- Hand lever of a motorcycle clutch master cylinder. Four fingers pull it towards the grip and its heel pushes a rod.
- Datum: pivot axis, mid height; x inboard, y forwards, lever at rest.
- Pivot: a bush 9.03 mm across and 12.9 mm long, pressed in, in a fork with a 13.2 mm gap.
- Heel: a barrel with a 9.96 mm journal stands upright at x -7, y -21.7. A 6 mm rod leaves it towards +x at mid height and stays nearly parallel to x while the lever swings 28°.
- Rest stop: a ledge facing forwards at y 0.5, from x 13.5 to 20.
- Grip: up to 34 mm across, its axis at y -58.5; never touched.
- Load: 250 N at the middle of the blade, 1,235 N at the barrel.
- Mirror-bright in rain and salt; 400 a year.

One flat profile does everything, so the lever is milled from 6061-T6 plate, polished and chromed. No forging die is needed for 400 a year. It is 12.7 mm thick, which leaves 0.25 mm each side in the fork, and every outer edge has the same 2 mm radius for the fingers.

The blade reaches about 165 mm from the pivot and sweeps forwards. After 28° its outer part lies parallel to the grip, about 12 mm clear. Where the blade is thin, some 55 mm out, it is 9.8 mm deep. There 250 N x 53 mm on a section modulus of 189 mm³ gives 70 MPa, against a yield of 276.

The heel keeps about 2.7 mm of metal behind the barrel, on the side that pushes. The opposite side has a window 7 mm high, in which the 6 mm rod swings. A short tail beyond the pivot lands on the ledge and stops the lever from swinging out.

The part in CadQuery (millimetres):

```python
"""Lever, built about its pivot at mid height, and turned 20 degrees from rest towards the grip.

PIVOT_X, PIVOT_Y, STOP_Y, BARREL_X and BARREL_Y are measured from the mouth of the master cylinder's bore, on its axis.
"""

from math import cos, radians, sin, tan
import cadquery as cq

PIVOT_X = -13.5
PIVOT_Y = 22.5
STOP_Y = PIVOT_Y + 0.5
LEVER_T, LEVER_EDGE_R, BLADE_ANGLE, BARREL_X = 12.7, 2, 20, -20.5
BARREL_Y = 0.8  # off the axis of the master cylinder's bore at rest, so that the rod runs in line with it under load
HEEL = (BARREL_X - PIVOT_X, BARREL_Y - PIVOT_Y)
LEVER_OUTLINE = [
    (6.5, STOP_Y - PIVOT_Y, 7.5), (22, STOP_Y - PIVOT_Y, 2.5), (22, 6.5, 2.5),  # tail
    (-29.5, 17.5, 80), (-55.5, 14, 25), (-133.5, 44, 25), (-145.5, 62.5, 5.5), (-156.5, 55.5, 5.5),  # finger side and tip
    (-145.5, 44.5, 20), (-91.5, 16.5, 450), (-51, 3, 20), (-27, 3, 27),  # grip side
    (-6, -42, 7.5), (5, -11.5, 10),  # heel
]
WINDOW_D, WINDOW_W, WINDOW_OFF, WINDOW_ANGLE = 18, 7, 11, -14  # the rod swings in this window of the heel
BARREL_D = 10
BUSH_D = 9

# The lever is built with its blade along x.
LEVER_PLANE = cq.Plane.XY().rotated((0, 0, BLADE_ANGLE))

WINDOW_AT = (HEEL[0] + WINDOW_OFF * cos(radians(WINDOW_ANGLE)), HEEL[1] + WINDOW_OFF * sin(radians(WINDOW_ANGLE)))


def corner_arc(before, corner, after, r):
    """Start, middle and end of the arc that rounds a corner."""
    p = cq.Vector(*corner)
    u = (cq.Vector(*before) - p).normalized()
    w = (cq.Vector(*after) - p).normalized()
    half = u.getAngle(w) / 2
    setback = r / tan(half)
    middle = p + (u + w).normalized() * (r / sin(half) - r)
    return [(v.x, v.y) for v in (p + u * setback, middle, p + w * setback)]


def lever_outline():
    points = [(x, y) for x, y, _ in LEVER_OUTLINE]
    count = len(points)
    arcs = [
        corner_arc(points[i - 1], points[i], points[(i + 1) % count], LEVER_OUTLINE[i][2])
        for i in range(count)
    ]
    start, middle, end = arcs[0]
    outline = cq.Workplane(LEVER_PLANE).moveTo(*start).threePointArc(middle, end)
    for start, middle, end in arcs[1:]:
        outline = outline.lineTo(*start).threePointArc(middle, end)
    return outline.close()


lever = lever_outline().extrude(LEVER_T / 2, both=True).faces("|Z").edges().fillet(LEVER_EDGE_R)

bores = (
    cq.Workplane(LEVER_PLANE)
    .circle(BUSH_D / 2)
    .moveTo(*HEEL)
    .circle(BARREL_D / 2)
    .extrude(LEVER_T, both=True)
)
window = cq.Workplane(LEVER_PLANE).moveTo(*WINDOW_AT).circle(WINDOW_D / 2).extrude(WINDOW_W / 2, both=True)

result = lever.cut(bores).cut(window)
```
